This shell is the nose of a floor cleaning robot. It slides back 5 mm when it touches something.

Coordinates in mm: x from the centre plane, y to the rear, z from the floor.
- It continues the side skirts: half width 215, front arc of radius 315 with its foremost point at y = -314, corners of radius 80, walls leaning in 1° from a foot at z = 55.
- The skirts start at y = -195, where their top is at z = 213.
- A fixed deck above has its underside at z = 215 and its edge 15 inside the outline.
- The sliding plate that carries the shell has its top at z = 59.5.
- Two rubber buffers end at x = ±56, y = -298, z = 193.
- The nose may stand 5 proud of the outline.
- It takes daily knocks and scuffs; 400 a year.

At 400 a year a shell this wide suits vacuum forming, in 3 mm ABS, which is tough enough for knocks. It is formed nose up. The top therefore falls about 1.1° towards the nose, and the rear edge lies just ahead of where the sides run parallel, so the shell leaves its tool.

The rear edge is at y = -201.5: a 6.5 mm seam, which is the 5 mm stroke and 1.5 to spare. At the top a rim turns in 17 mm from the outline, 2 mm past the deck's edge, so no gap shows from above.

A band from z = 90 to 124 stands 1.6 mm proud at the nose and meets obstacles first. Below it the face steps back. The steps are bevelled so that the hot sheet can follow them.

The model, in CadQuery:

```python
"""Bumper."""

import math
import cadquery as cq

SHELL_T = 3
DRAFT = 1
SKIRT_PLAN, SKIRT_Z, SKIRT_EDGE = (215, -314, 296, 315, 80, 30), 55, 4
SKIRT_TOP = [(-340, 210), (-139, 214)]  # the bumper's top falls for draft
BUMPER_RIM = 17
BUMPER_SEAM = -201.5
BAND_Z, BAND_STEP, BAND_BEVEL, RECESS, RECESS_R, BUMPER_END = 124, 1.6, 1.4, (-228, 90), 15, -194.5  # the bumper's raised band and the (end, top) of its recess; their edges are bevelled for the hot sheet
TAN_DRAFT = math.tan(math.radians(DRAFT))


def behind(y):
    """A block that takes away all behind this y."""
    return cq.Workplane("XY", origin=(0, y, 0)).box(600, 600, 300, centered=(True, False, False))


def plan(sizes, inset=0, y=0, z=0):
    """The robot's outline from above: an arched nose, round corners, straight sides and tail."""
    half, nose, tail, arch, corner, rear = sizes
    centre, cx = nose + arch, half - corner
    cy = centre - math.sqrt((arch - corner) ** 2 - cx ** 2)
    reach = (arch - inset) / (arch - corner)
    tx, ty = cx * reach, centre + (cy - centre) * reach
    half, tail, rear = half - inset, tail - inset, rear - inset
    return (
        cq.Workplane("XY", origin=(0, y, z))
        .moveTo(-tx, ty)
        .threePointArc((0, nose + inset), (tx, ty))
        .tangentArcPoint((half, cy), relative=False)
        .lineTo(half, tail - rear)
        .tangentArcPoint((half - rear, tail), relative=False)
        .lineTo(rear - half, tail)
        .tangentArcPoint((-half, tail - rear), relative=False)
        .lineTo(-half, cy)
        .tangentArcPoint((-tx, ty), relative=False)
        .close()
    )


def skirt_body(inset=0, below=0):
    """A plan drawn up from its foot with draft, cut off along a line of the side view, with a round edge there."""
    (y0, z0), (y1, z1) = SKIRT_TOP
    slope = (z1 - z0) / (y1 - y0)
    front = z0 - inset * math.hypot(1, slope)
    back = 320
    under = (
        cq.Workplane("YZ")
        .polyline([(y0, 0), (back, 0), (back, front + slope * (back - y0)), (y0, front)])
        .close()
        .extrude(300, both=True)
    )
    return (
        plan(SKIRT_PLAN, inset - below * TAN_DRAFT, z=SKIRT_Z - below)
        .extrude(180 + below, taper=DRAFT)
        .intersect(under)
        .faces(">Z")
        .edges()
        .fillet(SKIRT_EDGE - inset)
    )


def bumper_body(inset=0, below=0):
    """The skirts' nose with a raised band, which fades towards the sides, and the recess along its foot."""
    lag, end_lag = 0.4 * inset, 0.6 * inset  # the inside follows each step so much later

    def wall(more):
        height = BAND_Z + BAND_STEP + BAND_BEVEL - lag - SKIRT_Z + below
        return plan(SKIRT_PLAN, inset + more - below * TAN_DRAFT, -BAND_STEP, SKIRT_Z - below).extrude(height, taper=DRAFT)

    end, top, radius = RECESS[0] + end_lag, RECESS[1] + lag, RECESS_R + lag
    recess = (
        cq.Workplane("YZ")
        .moveTo(-340, 0)
        .lineTo(end, 0)
        .lineTo(end, top - radius)
        .tangentArcPoint((end - radius, top), relative=False)
        .lineTo(-340, top)
        .close()
        .extrude(300, both=True)
        .cut(wall(BAND_STEP))
    )
    band = wall(0).faces(">Z").edges().chamfer(BAND_STEP + BAND_BEVEL).cut(behind(BUMPER_END))
    shells = [band.shells().val(), recess.shells().val()]

    def on_rim(edge):
        middle = edge.positionAt(0.5)
        point = cq.Vertex.makeVertex(*middle.toTuple())
        return middle.z > SKIRT_Z - below + 1 and all(shell.distance(point) < 0.01 for shell in shells)

    return (
        skirt_body(inset, below)
        .cut(behind(BUMPER_END))
        .union(band)
        .cut(recess)
        .edges()
        .filter(on_rim)
        .chamfer(BAND_BEVEL)
    )


result = (
    bumper_body()
    .cut(bumper_body(SHELL_T, 1))
    .cut(plan(SKIRT_PLAN, BUMPER_RIM).extrude(300))
    .cut(behind(BUMPER_SEAM))
)
```
